Inside a toy robot's chest, one sliding piece has to open both arms together as the body rises. Datum in mm, arms open: floor under the rear axle, x left, y rearward, z up.

The chest guides it in a way 14.8 wide, from z 93.05 to 94.5. The way's floor and sides run from y -48.4 to -31.8, and its roof goes on behind them. Above that is a gap of x ±6.3 up to z 95.8. Over the gap lie the arm levers, z 96 to 99.8, with slots 2.2 wide, whose ends nearest the car's middle are centred on (±4.6, -37.6). The piece travels 5.8 forward from here to shut.

It is pushed rearward by a 0.6 wire that lies across the car at y -40.1, z 87.4. The wire is free to touch beyond x ±3.3, and the chest's hinge eyes begin at ±7.2. Normal force is 1.4 N. If an arm is blocked, the wire starts to give at 4.3 N, and presses with 10.8 N once the body is up with the arm still shut. The bumper's tail, x ±3.5 with its top at z 94.2, runs through the middle. 300,000 a year.

The piece must reach from the wire at z 87.4 up to the levers at z 96 without touching the bumper's tail between them. So it straddles the tail: a yoke 1.4 mm thick passes over it and two prongs hang down outside, at x 3.8 to 5.3.

Acetal slides well in the chest's way with no grease. The runners are 17 mm long and nearly 15 across, but with the arms open the way's sides hold only their front 10.4 mm, of which 9.9 mm lie behind the bevelled corners. Say the wire pushes one prong only, 4.6 mm to one side of the piece's middle and 6.4 mm below that of the runners. In a jam, friction on the runners takes this whole push and none reaches the arms. For that, friction would have to reach 1 / (2 x 4.6 / 9.9 + 2 x 6.4 / 17.2) = 0.60. Dry acetal has about 0.2 to 0.3, so unequal pulls from the two arms don't jam it.

The prongs are 1.5 x 3 mm, with the deep side along the push. If one alone takes the full 10.8 N, 5.8 mm below its root, it bends to 10.8 x 5.8 / 2.25 = 28 MPa, under half of acetal's yield of about 60 MPa.

Two 2 mm pins stand on the yoke and run in the levers' slots. They stop 0.4 mm below the levers' top and are chamfered, so they enter the slots easily. Everything points up or down, which lets a plain two-part mould form it.

The part in CadQuery (millimetres):

```python
"""Arm slider."""

import math
import cadquery as cq

DRAFT = 1.0
PLAY = 0.2
PIN_CHAMFER = 0.3
HIP = (-30.5, 16.5)
LIFT = (-12.5, 68)
WAIST = (HIP[0] + LIFT[0], HIP[1] + LIFT[1])
FRONT_SHOULDER = (9.6, -40.5)
LINK_SWING = 60
LINK_Z = 97.9
LINK_H = 3.8
TAIL_ARM = 5
TAIL_PIN_D = 2.0
SLIDER_TRAVEL = 2 * TAIL_ARM * math.tan(math.radians(LINK_SWING / 2))
TAIL_PIN = (FRONT_SHOULDER[0] - TAIL_ARM, FRONT_SHOULDER[1] + SLIDER_TRAVEL / 2)
CRANK_ANGLE = 45
CRANK_R = SLIDER_TRAVEL / 2 / math.cos(math.radians(CRANK_ANGLE))
CRANK = (WAIST[0] + CRANK_R * math.cos(math.radians(CRANK_ANGLE)), WAIST[1] + CRANK_R * math.sin(math.radians(CRANK_ANGLE)))
PRONG_X, PRONG_Z, PRONG_W, YOKE_W = (3.8, 5.3), 86.6, 3, 4.4
RUNNER_X, RUNNER_Y, RUNNER_Z = 7.3, (-42.2, -25), (93.2, 94.4)
SHELF_Z = (94.5, 95.8)
SHELF_X = 6.3
CRANK_WIRE = 0.6


def span(middle, width):
    return middle - width / 2, middle + width / 2


def narrowing(length, draft):
    """How far a drafted side moves inward over a length."""
    return length * math.tan(math.radians(draft))


(front, rear), (near, far) = RUNNER_Y, span(TAIL_PIN[1], YOKE_W)
inner, outer, face = PRONG_X[0], SHELF_X - PLAY, CRANK[0] + CRANK_WIRE / 2


def yoke_outline(by):
    """The yoke's outline with every side moved inward."""
    half = [(inner + by, near + by), (inner + by, front + by), (outer - by, front + by), (outer - by, far - by)]
    return half + [(-x, y) for x, y in reversed(half)]


# yoke and runners
yoke_h = SHELF_Z[1] - RUNNER_Z[1]
yoke = (
    cq.Workplane("XY", origin=(0, 0, RUNNER_Z[1]))
    .polyline(yoke_outline(0)).close()
    .workplane(offset=yoke_h)
    .polyline(yoke_outline(narrowing(yoke_h, DRAFT))).close()
    .loft(ruled=True)
)
runner = (
    cq.Workplane("XY", origin=(0, 0, RUNNER_Z[0]))
    .polyline([(inner, front), (RUNNER_X - 0.5, front), (RUNNER_X, front + 0.5), (RUNNER_X, rear - 0.5), (RUNNER_X - 0.5, rear),
               (RUNNER_X - 2.4, rear), (inner, far)])
    .close()
    .extrude(RUNNER_Z[1] - RUNNER_Z[0])
)

# prongs
prong_h = RUNNER_Z[0] + 0.1 - PRONG_Z
prong_t = PRONG_X[1] - PRONG_X[0]
spread = 2 * narrowing(prong_h, 0.5)
prong = (
    cq.Workplane("XY", origin=(sum(PRONG_X) / 2, face + PRONG_W / 2, PRONG_Z))
    .rect(prong_t, PRONG_W)
    .workplane(offset=prong_h)
    .rect(prong_t + spread, PRONG_W + spread)
    .loft(ruled=True)
)

# pins for the levers' slots
pin_h = LINK_Z + LINK_H / 2 - 2 * PLAY - SHELF_Z[1]
pin = cq.Workplane(
    obj=cq.Solid.makeCone(
        TAIL_PIN_D / 2, TAIL_PIN_D / 2 - narrowing(pin_h, 0.5), pin_h, pnt=cq.Vector(*TAIL_PIN, SHELF_Z[1])
    )
).faces(">Z").edges().chamfer(PIN_CHAMFER)

slider = yoke
for feature in (runner, prong, pin):
    slider = slider.union(feature).union(feature.mirror("YZ"))

result = slider
```
